Two oil ports on a hydraulic tool, one for filling and one for bleeding, need the same closure, which a fitter opens on site with a common hand tool. Each port is an M8 x 1 thread in a flat face, sealed by a copper ring of 8 x 11.5 x 1 mm, and holds mineral oil near air pressure at up to 70 °C. Behind the bleed port, a moving valve pin comes within 9.7 mm of the face; the yearly need is 6,000.

The valve pin sets the length. A 10 mm shank on a 1 mm ring reaches 9 mm below the face and stays 0.7 mm clear of the pin, so one plug serves both ports.

The 12 mm head covers the 11.5 mm ring. It is 3.5 mm high and takes a 4 mm hexagon key, 2.8 mm deep, so little stands out to be knocked. A relief groove 1.6 mm wide under the head lets the thread run out before the seat, and the head can draw down flat on the copper.

Pressure is slight, so strength doesn't decide the material. Free-cutting steel suits a small piece turned from bar: thread and seat are cut in one chucking, which keeps them square, and the socket is drilled and broached from the parted end.

The part in OpenSCAD (millimetres):

```openscad
// Oil plug. M8 x 1 socket plug.

$fn = 96;
eps = 0.01;

FINE_THREAD = [8, 1];
THREAD_RELIEF = 1.6;
PLUG_SOCKET = [4, 2.8];
OIL_PLUG_PROFILE = [[3.4, -10], [4, -9.4], [4, 0], [6, 0], [6, 3], [5.5, 3.5]];

top = OIL_PLUG_PROFILE[len(OIL_PLUG_PROFILE) - 1][1];

// The half section between a turned profile and the axis.
function to_axis(profile) =
    concat([[0, profile[0][1]]], profile, [[0, profile[len(profile) - 1][1]]]);

// A hole down from z = 0 that ends in a 118 degree point.
module drill(d, depth) {
    rotate_extrude()
        polygon([[0, eps], [d / 2, eps], [d / 2, -depth], [0, -depth - 0.3 * d]]);
}

// A hexagon of that key size.
module hexagon(key, height) {
    cylinder(r = key / sqrt(3), h = height, $fn = 6);
}

// A broached hexagon under the face at z, in its pilot hole.
module key_socket(z, key, depth) {
    translate([0, 0, z])
        drill(key + 0.1, depth + 0.5);
    translate([0, 0, z - depth])
        hexagon(key, depth + eps);
}

// The half section of a groove in a shaft.
module groove(d, start, width) {
    translate([d / 2, start])
        square([6, width]);
}

// The groove at the end of a thread of that diameter.
module relief(d, start) {
    groove(d - 1.4, start, THREAD_RELIEF);
}

difference() {
    rotate_extrude()
        difference() {
            polygon(to_axis(OIL_PLUG_PROFILE));
            relief(FINE_THREAD[0], -THREAD_RELIEF);
        }
    key_socket(top, PLUG_SOCKET[0], PLUG_SOCKET[1]);
}
```
